Two of these flank each tail boom of an uncrewed aircraft and carry it on the wing: 48 a year. From the leading edge on the chord line, y aft and z up, the wing is 96 mm thick at y = 170, centred at z = 16, with 1.5 mm skins closing at y = 620. Through it pass a 76.2 mm spar at (170, 16), a 19.05 mm square spar at (467, 11) turned 4 degrees tail down, and a 32 mm cable pipe at (262, 16). A collar on the large spar offers M6 threads 48 mm ahead and behind and 24 above and below its axis. The 69.85 mm boom lies above the wing with its axis at z = 103, on 8 mm fitted bolts at y = 220 and 465, each in a 19.05 mm sleeve that ends flush with the boom's sides. Over each rib the upper skin has two slots 8 mm wide, from y = 181 to 258 and from 397 to 515. Each rib takes up to 2.2 kN vertically and 1.1 kN sideways at a bolt. Foam poured on one side must not pass.

The sideways load decides this part, because it bends a plate across its thin direction. I use 4.76 mm 7075-T6, laser-cut, with the two bolt holes cut small and reamed to 8 mm through both ribs and the boom's sleeves together, so the boom can't work loose. The model still has these holes at their finished 8 mm, not at the smaller size for cutting.

Each bolt sits in an ear of 14 mm radius that grows out of the rib itself, so no joint lies between boom and wing. The rear bolt lies about 76 mm above the wing's surface, nearly twice as far as the front one, so its ear has a wider base: 116 mm against 80. The boom's sleeve grips it down to 9.5 mm below the bolt, where it is 37 mm wide, and from there to the wing it bends in an S: 1.1 kN × 28 mm over 140 mm³, about 220 MPa. The vertical load adds only 2.2 kN over 176 mm², 12 MPa, but the sleeve grips just the middle 19 mm of that width and the stress peaks there, so I expect near 300 MPa against a yield of about 500, still to be tested. Radii of 15 mm ease the ears' roots.

There are no lightening holes, and the plate's tail follows the skins 0.15 mm inside them, a gap that their glue closes. It runs back to y = 608: if it ended at y = 585, the skins would still be 6.7 mm apart there and foam would pass behind it. I stop at 608 because the tip is down to 2.1 mm there, and a sharper one would burn away under the laser. The wedge behind it, 12 mm long and at most 2.4 mm high, must be filled with thickened epoxy as the skins go on, before any foam is poured. The skin's slots leave 1.6 mm open on each side of the ears, so they must be filled too, or foam gets out there and round to the other side. Four 6.6 mm holes take the collar's screws.

CAD program (FreeCAD, mm):

```python
"""Boom rib. Its two ears hold one side of a tail boom, and it closes the wing's foam off to within 12 mm of the trailing edge."""

import math
import FreeCAD as App
import Part
from FreeCAD import Vector

BOND = 0.2  # glue line
PLATE_THIN = 4.76
SQUARE = 19.05
CLEAR = {3: 3.4, 4: 4.5, 5: 5.5, 6: 6.6, 8: 9, 10: 11, 12: 13}
FITTED = 8
SPAR_Y, SPAR_Z = 170, 16
SURFACE_CHORD = 120
SURFACE_DROOP = 4
SHROUD_AHEAD, SHROUD_HALF = 8, 13.6  # where the fixed skins end ahead of a hinge line
WING_SKIN = 1.5
ROOT_FOIL = (0, SPAR_Y, SPAR_Z, 96, 500, SURFACE_DROOP)
CENTRE_SPAR = (76.2, 3.5)
LOOM_Y = 262
COLLAR_SCREWS = (48, 24)
CONDUITS = {"centre": (32, 2), "inner": (32, 2), "outer": (20, 1.5), "fin": (25, 2)}  # they carry the looms through the foam: diameter, wall
ROD_END_REACH = 24
REAR_SPAR_V = -ROD_END_REACH - SQUARE / 2
BOOM_Z = 103
BOOM_BOLTS_Y = (220, 465)
BOOM_EARS, EAR_FOOT, EAR_RADIUS, EAR_FILLET = ((40, 40), (72, 44)), 10, 14, 15  # reach of each ear's base ahead of and behind its bolt, and the base's z


def polar(radius, angle):
    return radius * math.cos(math.radians(angle)), radius * math.sin(math.radians(angle))


def holes(d, points):
    """Cutters for round holes through the plate."""
    return [Part.makeCylinder(d / 2, 2 * PLATE_THIN, Vector(-PLATE_THIN, y, z), Vector(1, 0, 0)) for y, z in points]


def line(start, end):
    return Part.LineSegment(start, end).toShape()


def bezier(run):
    curve = Part.BezierCurve()
    curve.setPoles([Vector(0, y, z) for y, z in run])
    return curve.toShape()


def hinge_point(foil, v, w):
    """(y, z) in a foil of a point v aft of its hinge line and w above it."""
    c, s = polar(1, foil[5])
    return foil[4] + v * c + w * s, SURFACE_CHORD * s - v * s + w * c


def foil_runs(foil, side, inset=0):
    """The upper (1) or lower (-1) curve of a foil from the nose to the shroud's edge."""
    lead, spar_y, spar_z, thick = foil[:4]
    nose, crest = lead + inset, spar_z + side * (thick / 2 - inset)
    end_y, end_z = foil[4] - SHROUD_AHEAD, hinge_point(foil, -SHROUD_AHEAD, side * (SHROUD_HALF - inset))[1]
    run, shoulder = end_y - spar_y, 0.3 * crest + side * (0.1 * thick - 0.6 * inset)
    return [[(nose, 0), (nose + 0.05 * abs(shoulder), shoulder), (nose + 0.36 * (spar_y - nose), crest), (spar_y, crest)],
            [(spar_y, crest), (spar_y + 0.3 * run, crest), (end_y - 0.35 * run, end_z + 0.44 * (crest - end_z)), (end_y, end_z)]]


def collar_screws():
    return [(a * COLLAR_SCREWS[0], b * COLLAR_SCREWS[1]) for a in (1, -1) for b in (1, -1)]


def ear_root(skin, y, reach, end):
    """The fillet between the rib's edge and an ear's front (-1) or back (1): its parameter on the edge, its arc and its point on the ear."""
    foot = Vector(0, y + end * reach, EAR_FOOT)
    side = Vector(0, y + end * EAR_RADIUS, BOOM_Z) - foot
    out = Vector(0, end * side.z, -end * side.y).normalize()
    low, high = skin.FirstParameter, skin.LastParameter
    for _ in range(60):
        t = (low + high) / 2
        tangent = skin.tangentAt(t)
        up = Vector(0, -tangent.z, tangent.y)
        centre = skin.valueAt(t) + up * EAR_FILLET
        if end * ((centre - foot).dot(out) - EAR_FILLET) < 0:
            low = t
        else:
            high = t
    middle = centre - (up + out).normalize() * EAR_FILLET
    top = centre - out * EAR_FILLET
    return t, Part.Arc(skin.valueAt(t), middle, top).toShape(), top


# Outline inside the skins
inset, half = WING_SKIN + 0.15, SQUARE / 2 + 0.12
upper_nose, upper = [bezier(run) for run in foil_runs(ROOT_FOIL, 1, inset)]
lower_nose, lower = [bezier(run) for run in foil_runs(ROOT_FOIL, -1, inset)]
tail = [Vector(0, ROOT_FOIL[4] + 108, side * 1.06 + 0.84) for side in (1, -1)]  # it follows the skins until 2.1 mm of plate is left
upper_tail = line(upper.valueAt(upper.LastParameter), tail[0])
lower_tail = line(tail[1], lower.valueAt(lower.LastParameter))

edges = [upper_nose]
start = upper.FirstParameter
for y, base, aft_skin in zip(BOOM_BOLTS_Y, BOOM_EARS, (upper, upper_tail)):
    front, front_fillet, front_top = ear_root(upper, y, base[0], -1)
    back, back_fillet, back_top = ear_root(aft_skin, y, base[1], 1)
    ahead, behind = Vector(0, y - EAR_RADIUS, BOOM_Z), Vector(0, y + EAR_RADIUS, BOOM_Z)
    edges += [
        upper.Curve.toShape(start, front),
        front_fillet,
        line(front_top, ahead),
        Part.Arc(ahead, Vector(0, y, BOOM_Z + EAR_RADIUS), behind).toShape(),
        line(behind, back_top),
        back_fillet,
    ]
    start = back
edges += [upper_tail.Curve.toShape(start, upper_tail.LastParameter), line(*tail), lower_tail, lower, lower_nose]

outline = Part.Face(Part.Wire(edges))
outline.translate(Vector(-PLATE_THIN / 2, 0, 0))
rib = outline.extrude(Vector(PLATE_THIN, 0, 0))

# Holes for both spars, the collar's screws, the boom's bolts and the conduit
corners = [hinge_point(ROOT_FOIL, REAR_SPAR_V + a * half, b * half) for a, b in ((-1, 1), (1, 1), (1, -1), (-1, -1))]
rear_spar = Part.makePolygon([Vector(-PLATE_THIN, y, z) for y, z in corners + corners[:1]])
cutters = [Part.Face(rear_spar).extrude(Vector(2 * PLATE_THIN, 0, 0))]
cutters += holes(CENTRE_SPAR[0] + BOND, [(SPAR_Y, SPAR_Z)])
cutters += holes(CLEAR[6], [(SPAR_Y + y, SPAR_Z + z) for y, z in collar_screws()])
cutters += holes(FITTED, [(y, BOOM_Z) for y in BOOM_BOLTS_Y])
cutters += holes(CONDUITS["centre"][0] + BOND, [(LOOM_Y, SPAR_Z)])

result = rib.cut(cutters)
Part.show(result)
```
